A stepper motor turns a six-way rotary valve, and this piece joins the two and tells an optical sensor which port is open. From the motor's face, the 5 mm shaft is 16 mm long, with a flat 2 mm from its axis; a pilot stands 2 mm high. The valve's tang reaches to 21 mm from the face. It is 3 mm thick and 5.5 mm long, on an 8 mm shaft, and centred 1 mm off the axis towards the flat's side. The sensor's fork has a 3 mm gap centred 8 mm from the face and spans 7.2 to 12.7 mm from the axis. Everything turns in a 22 mm bore. Ports are 60° apart, and one must be known as home. With that port open, the sensor is straight below the axis and the tang is offset to the right, seen from the valve. Torque is 90 N mm, 210 at most. Plan for 1,500 a year.

One turned piece does both jobs, so the sensor's marks cannot slip against the drive. Free-cutting brass suits the turning, the slots and the small thread.

The body is 12 mm across, which clears the fork by 1.2 mm, and 23 mm long, starting 3 mm from the motor's face. A radial M3 set screw bears on the shaft's flat. At the far end a slot 3.1 mm wide and 5.5 mm deep takes the tang. It is also 1 mm off centre, so the valve fits one way only. The 0.1 mm of play lets the valve slip on and follow small misalignment.

The index disc is 20.5 mm across and 1 mm thick, in the middle of the sensor's gap. Five slots are 2 mm wide and the home slot is 3 mm.

The part in build123d (millimetres):

```python
"""Coupling.

z = 0 is the end 3 mm from the motor's face, and z runs towards the valve.
x points to the shaft's flat; with the home port open, the sensor is at -y.
Values named _Y are places along the pump, rising towards the motor, whose face is at 38.
"""

from build123d import *

MOTOR_SHAFT = 5
PORTS = 6
TANG_X = 1
COUPLING_D = 12
COUPLING_Y = (12, 35)
SET_SCREW_Y = 25.5
TANG_SLOT = (3.1, 5.5)
INDEX_D, INDEX_T, INDEX_Y, INDEX_R, INDEX_SLOT, HOME_SLOT = 20.5, 1, 30, 8.2, 2, 3
UP = (Align.CENTER, Align.CENTER, Align.MIN)
DOWN = (Align.CENTER, Align.CENTER, Align.MAX)


def facing(point, normal):
    return Location(Plane(point, z_dir=normal))


def index_slots():
    """One at each port; the wide one is home."""
    return [(270 + k * 360 / PORTS, INDEX_SLOT if k else HOME_SLOT) for k in range(PORTS)]


length = COUPLING_Y[1] - COUPLING_Y[0]
with BuildPart() as coupling:
    with BuildSketch(Plane.XY.offset(COUPLING_Y[1] - INDEX_Y - INDEX_T / 2)):
        Circle(INDEX_D / 2)
        for angle, width in index_slots():
            with PolarLocations(INDEX_R + 2, 1, angle):
                SlotCenterToCenter(4, width, mode=Mode.SUBTRACT)
    extrude(amount=INDEX_T)
    Cylinder(COUPLING_D / 2, length, align=UP)
    Hole(MOTOR_SHAFT / 2)
    with Locations((TANG_X, 0, length)):
        Box(TANG_SLOT[0], COUPLING_D, TANG_SLOT[1], align=DOWN, mode=Mode.SUBTRACT)
    with Locations(facing((COUPLING_D / 2, 0, COUPLING_Y[1] - SET_SCREW_Y), (1, 0, 0))):
        Hole(3 / 2, COUPLING_D / 2)

result = coupling.part
```
